Background: the apron closes the rear end of a small period side table, under the top, and holds the two rear legs together. The table has a drawer at the other end whose front is scalloped along its lower edge.

Requirements, measured from the top of the legs and the rear face of their posts:
- The posts are 29 mm square and stand 310 mm apart.
- Each has a mortise 8.2 mm wide, 56.2 high and 20 deep, centred 11 mm in from the rear face and 40 mm down. Inside the post it runs into the mortise of the side apron, whose 8 mm tenon has a 5.5 mm mitre.
- The apron's upper edge supports the top, level with the posts.
- The lower edge must match the drawer front: 81.5 mm down in the middle, 60.5 at two arches, 72.5 at the posts.
- The shut drawer comes to within 21.5 mm of the rear face.
- A 50 N knock on a foot acts 439 mm below the middle of the joint.
- Quantity: 200 a year, in dark red-brown polished wood.

The joint to the legs matters most, since this board keeps the rear end square. It is an 18 mm mahogany board with the grain lengthwise. Its show face lies 2 mm behind the posts, and its inner face clears the drawer.

A tenon at each end, 8 mm thick, 56 high and 19 long, fills the mortise but for the glue. The knock puts 50 x 439 = 22 N m into it. Across the 8 x 51 mm root that is 22,000 / 3,500 mm³ = 6.3 MPa. The end of each tenon is mitred by 5.5 mm, so that it passes the side apron's tenon inside the post.

The board is routed from both faces. The arches have a radius of about 42 mm, which any cutter follows, and the tenons' roots are relieved so that the shoulders close on the post. A 1 mm radius softens the scalloped edge on the show side.

The part in CadQuery (millimetres):

```python
"""Rear apron. The upper edge lies on y = 0, level with the top of the legs.
The show face lies on z = 0, 2 mm in from the rear face of the posts, and +z points into the table."""

import cadquery as cq

FRAME_W = 368
POST = 29
BOARD = 18
HEADROOM = 1
SPAN_W = FRAME_W - 2 * POST
SCALLOP_MID = [(0, 70.5), (15.5, 68), (31, 62), (43, 59.5)]  # from the middle, and down from the drawer's top edge
SCALLOP_ARCH = (70, 49.5)
SCALLOP_END = [(97, 59.5), (108, 62), (120, 64.5), (133, 66.5), (146, 65), (154, 61.5)]
EDGE_R = 1
TENON_T, TENON_L, TENON_H, TENON_DROP, MITRE = 8, 19, 56, 12, 5.5  # aprons into posts
RELIEF = 4.8
RAIL_T = 10
DRAWER_DROP = RAIL_T + HEADROOM


def tenons(span, height, length, thickness, origin):
    """A tenon beyond each of two shoulders, relieved at its root."""
    return (
        cq.Workplane("XY", origin=origin)
        .rarray(span + length - RELIEF / 2, 1, 2, 1)
        .rect(length + RELIEF / 2, height)
        .extrude(thickness)
        .rarray(span + RELIEF, height, 2, 2)
        .circle(RELIEF / 2)
        .extrude(thickness, combine="cut")
    )


def scalloped(length, drop=0):
    """The outline of an apron or of the drawer front, its top edge on y = 0."""
    stretch = length / 2 / SCALLOP_END[-1][0]
    mid, (arch,), end = ([(x * stretch, -drop - y) for x, y in run] for run in (SCALLOP_MID, [SCALLOP_ARCH], SCALLOP_END))
    return (
        cq.Workplane("XY")
        .moveTo(*mid[-1])
        .threePointArc(arch, end[0])
        .spline(end[1:], includeCurrent=True)
        .lineTo(length / 2, 0)
        .lineTo(-length / 2, 0)
        .lineTo(-end[-1][0], end[-1][1])
        .spline([(-x, y) for x, y in end[-2::-1]], includeCurrent=True)
        .threePointArc((-arch[0], arch[1]), (-mid[-1][0], mid[-1][1]))
        .spline([(-x, y) for x, y in mid[-2:0:-1]] + mid, includeCurrent=True)
        .close()
    )


length = SPAN_W

cheek = (BOARD - TENON_T) / 2
apron = scalloped(length, DRAWER_DROP).extrude(BOARD)
apron = apron.faces("<Z").edges("not %LINE").fillet(EDGE_R)
apron = apron.union(tenons(length, TENON_H, TENON_L, TENON_T, (0, -TENON_DROP - TENON_H / 2, cheek)))
apron = apron.faces("<X or >X").edges(">Z").chamfer(MITRE)

result = apron
```
